- Closes the front end of an air-filled float pipe on a small underwater vehicle. The space ahead of it floods.
- Datum: the pipe's front end face.
- Behind the datum: PVC pipe, 75 mm outside, bored to 71.3 mm for a depth of 13 mm.
- Ahead of the datum: a socket of 75.4 mm bore surrounds the part, and its stop lies 3 mm away.
- Load: 0.5 bar of water from the front, and none from behind.
- It must stay tight for good; nobody needs to open this end.
- Two a year.

A permanent seal on PVC pipe suggests PVC and solvent cement, with a long lap. I turn a cup from bar: a spigot 71.2 mm across, 12 mm long, with 0.1 mm of play in the bored seat.

A flange 75 mm across and 3 mm thick fills the gap ahead of the pipe. The water pushes with 0.05 × 4,418 mm² = 221 N, and the flange passes that to the pipe's end face, so the cement only has to seal.

The floor is 5 mm thick over a 65.3 mm hollow. Taken as simply supported, it sees 1.24 × 0.05 × 32.65² / 5² = 2.6 MPa, far below what PVC bears. Behind the floor the spigot is hollowed to a skirt of about 3 mm, which saves weight in a part that is there to float. Small chamfers lead it into the pipe and into the socket.

The part in CadQuery (millimetres):

```python
"""Leg bulkhead."""

import cadquery as cq

BOND = 0.1
LEAD = 0.5
FLOAT = 75
LEG_SEAT = 71.3
BULKHEAD_FLANGE = 3
BULKHEAD_SPIGOT = 12
BULKHEAD_SKIRT = 3
BULKHEAD_FLOOR = 5


def turned(outline):
    """An outline of (diameter, height) corners, revolved about Z."""
    return (
        cq.Workplane("XZ")
        .polyline([(d / 2, h) for d, h in outline])
        .close()
        .revolve(360, (0, 0), (0, 1))
    )


seat = LEG_SEAT
floor = BULKHEAD_FLOOR

spigot = seat - BOND
part = turned([
    (0, -BULKHEAD_FLANGE),
    (FLOAT - 2 * LEAD, -BULKHEAD_FLANGE),
    (FLOAT, LEAD - BULKHEAD_FLANGE),
    (FLOAT, 0),
    (spigot, 0),
    (spigot, BULKHEAD_SPIGOT - LEAD),
    (spigot - 2 * LEAD, BULKHEAD_SPIGOT),
    (0, BULKHEAD_SPIGOT),
])

result = (
    part.faces(">Z")
    .workplane(origin=(0, 0, 0))
    .hole(seat - 2 * BULKHEAD_SKIRT, BULKHEAD_SPIGOT - (floor - BULKHEAD_FLANGE))
)
```
